This housing closes a drive tray's front and carries its lever and lock; 200,000 a year, UL 94 V-0. Datum: steel web's front face x = 0, centreline y = 0 (left positive), underside z = 0.

- Behind: a 0.1 shield, 65.8 wide, also covering the underside back from x = −5 and the top at z = 15.9 back from x = −10.3. Web holes of 3.8 at y = ±30.7, z = 4.4 and 12.1; metal 0.8 thick, 1.6 at the lower pair. Drive from x = 4.7.
- Lever: 3.5 pin at x = −8.6, y = −31.3; hub from z = 2.9 to 13.8; its hook, z = 4.6 to 9.8, swings out on the right, and back to x = −1.3 when the lever is open. At 60 degrees its lug needs a stop at y = −29.3, x = −4.4 to −2.2: 444 N, with 490 N on the pin.
- Latch: body z = 2.1 to 14.4, slides 2.3 left. In front of x = −8 a hood for its two light guides, y = 23.45 to 29.7, reaches down to z = 0.4. Barbs at x = −4.2 to −2 reach z = 15.3 (y = 16 to 21, 24.5 to 28.5) and 1.2 (y = 16 to 21).
- Air passes through the web's vents, 12 × 3 squares of 3.7 at a pitch of 4.5 about y = 0, z = 8.25; bay 73.4 wide, front at x = −12.2. Two fibres at y = 25.3 and 27.6, z = 1.05.

Almost everything here is a hole, so the housing is a hollow frame, injection moulded in PC-ABS V-0, with 0.6 degrees of draft. It is 72.8 wide and 16.5 high, and its front is open for lever and latch.

The pin's load decides the walls. The floor rises to z = 2.7 at the pin and the roof comes down to 14. The floor then bears about 290 N on 2.6 × 3.5 mm, 32 MPa against a yield of about 55. The pin's holes are 0.04 under its diameter, for a press fit. A pillar from floor to roof forms the lever's stop.

The back is open over the whole air field except for two 1 mm struts. Slots in roof and floor take the latch's barbs, and their right-hand ends stop it at rest. Small channels let the fibres in.

Four 3.4 pegs pass through shield and web and are heat-staked to heads of 5.6 x 1.6, which end at least 1.5 short of the drive. The model shows them as moulded: straight, because a 5.6 head can't pass a 3.8 hole. They reach 1.6 × (5.6 / 3.4)² = 4.3 beyond the metal, which is about what the heads take to fill. With `staked = True` the program draws the finished heads instead.

The model, in FreeCAD:

```python
"""Bezel."""

import FreeCAD as App
import Part
from FreeCAD import Vector
from math import radians, tan


def about(middle, size):
    return middle - size / 2, middle + size / 2


height = 16.5
half_w = 36.4
sheet = 0.8
mid_z = height / 2
tab_z = 7.3
vent = 3.7
vent_pitch = 4.5
vent_columns = 12
vent_ys = [(i - (vent_columns - 1) / 2) * vent_pitch for i in range(vent_columns)]
peg_y = 30.7
peg_dz = 3.85
peg_d = 3.4
peg_r = 0.2
peg_head_d = 5.6
peg_head_h = 1.6
staked = False  # the pegs as moulded; True shows them with their finished heads
pegs = [(y, mid_z + dz) for y in (-peg_y, peg_y) for dz in (-peg_dz, peg_dz)]
shield_t = 0.1
recess_z = height - 0.6
lip_x = -5  # front edge of the shield's lip under the bezel
shield_radii = [4.5 * shield_t] * 3 + [2]
draft, play = 0.6, 0.2
back_x, front_x, back_wall_x = -shield_t, -12.2, -1.6
floor_z, roof_z = about(mid_z, 2 * vent_pitch + vent)
wall_y, rib = 34.9, 1.2
pivot_corner_r, edge_r = 3.5, 0.3
recess_x, recess_y = -10.9, 33.5
port_x, port_z = -3.8, 11.6
air_y, strut_ys, strut_w = vent_ys[-1] + vent / 2, (-2 * vent_pitch, 2 * vent_pitch), 1  # the struts stand on bars of the web
pivot = (-8.6, -31.3)
boss_z = (2.7, 14)  # floor and roof are thicker where they carry the pin
stop_x, stop_dy, hook_room = -4.4, 2, 0.5
pin_d = 3.5
pin_z = 0.1
pin_l = 15.7
pin_grip = 0.04
pin_head_d = 4.5
pin_head_h = 1
handle_end_y = 15.8
latch_end_y = handle_end_y + play
cam_z = (4.6, 9.8)
travel = 2.3
thumb_root_y = (29.5, 33.9)
arms = {"upper snap": ((latch_end_y, 21), 1), "lower snap": ((latch_end_y, 21), -1), "thumb snap": ((24.5, 28.5), 1)}  # in y, and up or down
arm_end_x = -2
barb_x = -4.2
light_mid_y = 26.45
light_pitch = 2.3
light_w = 1.3
light_ys = about(light_mid_y, light_pitch)
light_end_x = -8
light_room = 0.4
hood_y = (light_ys[0] - light_w / 2 - rib, thumb_root_y[0] + play)
fibre_room = 1


def block(xs, ys, zs):
    """A box from xs[0] to xs[1], ys[0] to ys[1] and zs[0] to zs[1]."""
    size = [b - a for a, b in (xs, ys, zs)]
    return Part.makeBox(*size, Vector(xs[0], ys[0], zs[0]))


def drafted(x, end_x, ys, zs, taper):
    """A block from x to end_x that measures ys by zs at x, and narrows toward end_x, or widens if taper < 0."""
    inset = abs(end_x - x) * tan(radians(taper))
    end_ys, end_zs = (ys[0] + inset, ys[1] - inset), (zs[0] + inset, zs[1] - inset)
    (x1, ys1, zs1), (x2, ys2, zs2) = sorted([(x, ys, zs), (end_x, end_ys, end_zs)])
    # a wedge tapers along its y, so turn its y to x, its z to y and its x to z
    wedge = Part.makeWedge(zs1[0], x1, ys1[0], ys2[0], zs2[0], zs1[1], x2, ys1[1], ys2[1], zs2[1])
    return wedge.rotated(Vector(0, 0, 0), Vector(1, 1, 1), -120)


def at_pivot(z):
    return Vector(*pivot, z)


def bezel_room():
    """The room for latch and handle, open at the side for the cam, with a channel in its floor for each fibre."""
    out_y, (low, high) = -half_w - 1, boss_z
    room = drafted(back_wall_x, front_x, (-air_y, wall_y), (floor_z, roof_z), -draft)
    parts = [
        drafted(back_wall_x, front_x, (-wall_y, 0), (mid_z, high), -draft),
        drafted(back_wall_x, front_x, (out_y, 0), (low, port_z), -draft),
    ]
    for y in light_ys:
        parts.append(drafted(back_wall_x, front_x, about(y, fibre_room), (sheet, mid_z), -draft))
    port_top = high + (back_wall_x - port_x) * tan(radians(draft))
    parts.append(drafted(port_x, front_x, (out_y, pivot[1]), (mid_z, port_top), -draft))
    return room.multiFuse(parts).removeSplitter()


lean = (back_x - front_x) * tan(radians(draft))
outline = [
    Vector(back_x, -half_w, 0),
    Vector(back_x, half_w, 0),
    Vector(front_x, half_w - lean, 0),
    Vector(front_x, lean - half_w, 0),
]
bezel = Part.Face(Part.makePolygon(outline + outline[:1])).extrude(Vector(0, 0, height))
pivot_corner = Vector(front_x, lean - half_w, mid_z)
bezel = bezel.makeFillet(
    pivot_corner_r, [e for e in bezel.Edges if e.CenterOfMass.distanceToPoint(pivot_corner) < 1e-4]
)
# all edges of top and underside but those at the back
rims = [e for e in bezel.Edges if abs(e.CenterOfMass.z - mid_z) > 1 and e.CenterOfMass.x < back_x - 0.01]
bezel = bezel.makeFillet(edge_r, rims)
bezel = bezel.cut(bezel_room())

# air windows over the whole field of vents, the fibres' ways in, and room for the open hook
window_ys = [
    (-air_y, strut_ys[0] - strut_w / 2),
    (strut_ys[0] + strut_w / 2, strut_ys[1] - strut_w / 2),
    (strut_ys[1] + strut_w / 2, air_y),
]
for ys in window_ys:
    bezel = bezel.cut(drafted(back_wall_x, back_x, ys, (floor_z, roof_z), -draft))
for y, top in zip(light_ys, (mid_z, floor_z)):  # the first opens into a window, the second lies beside it
    bezel = bezel.cut(drafted(back_wall_x, back_x, about(y, fibre_room), (sheet, top), -draft))
bezel = bezel.cut(
    drafted(back_wall_x, back_wall_x + hook_room, (-wall_y - play, pivot[1]), (cam_z[0] - 2 * play, cam_z[1] + 2 * play), draft)
)

# the shield's seat runs over top, back and underside
profile = [
    Vector(x, -recess_y, z)
    for x, z in [(lip_x - play, 0), (lip_x - play, shield_t), (back_x, shield_t), (back_x, recess_z), (recess_x, recess_z),
                 (recess_x, height), (sheet, height), (sheet, 0)]
]
shield_seat = Part.Face(Part.makePolygon(profile + profile[:1])).extrude(Vector(0, 2 * recess_y, 0))
bends = [
    e for e in shield_seat.Edges if abs(e.CenterOfMass.y) < 1e-4 and abs(e.CenterOfMass.x - back_x) < 1e-4
]
shield_seat = shield_seat.makeFillet(shield_radii[0], bends)
bezel = bezel.cut(shield_seat)

# slots for the latch's barbs, whose ends are its inner stop, and the notch for its light guides
for ys, way in arms.values():
    zs = (mid_z, mid_z + height) if way > 0 else (mid_z - height, mid_z)
    bezel = bezel.cut(block((barb_x - play / 2, arm_end_x + play), (ys[0], ys[1] + travel + play), zs))
bezel = bezel.cut(
    block((front_x, light_end_x + light_room), (hood_y[0] - play, hood_y[1] + travel + play), (0, floor_z))
)

# the pin's holes, and the seat of its head
bezel = bezel.cut(Part.makeCylinder((pin_d - pin_grip) / 2, height, at_pivot(0)))
bezel = bezel.cut(Part.makeCylinder(pin_head_d / 2, height, at_pivot(pin_z + pin_l - pin_head_h)))

# the handle's stop, a pillar from floor to roof
bezel = bezel.fuse(
    drafted(back_wall_x, stop_x, (pivot[1] + stop_dy, -air_y), (boss_z[0] - play, boss_z[1] + play), draft)
).removeSplitter()

# pegs, heat-staked over shield and web; the lower ones hold the corner tabs too
stock = 0 if staked else peg_head_h * (peg_head_d / peg_d) ** 2  # length that melts into the head
for y, z in pegs:
    grip_x = 2 * sheet if z < tab_z else sheet
    peg_l = grip_x - back_x + stock
    root = Vector(back_x, y, z)
    peg = Part.makeCone(peg_d / 2, peg_d / 2 - peg_l * tan(radians(draft)), peg_l, root, Vector(1, 0, 0))
    bezel = bezel.fuse(peg)
    root_edge = min(bezel.Edges, key=lambda e: e.CenterOfMass.distanceToPoint(root))
    bezel = bezel.makeFillet(peg_r, [root_edge])
    if staked:
        head = Part.makeCylinder(peg_head_d / 2, peg_head_h, Vector(grip_x, y, z), Vector(1, 0, 0))
        bezel = bezel.fuse(head)

result = bezel
Part.show(result)
```
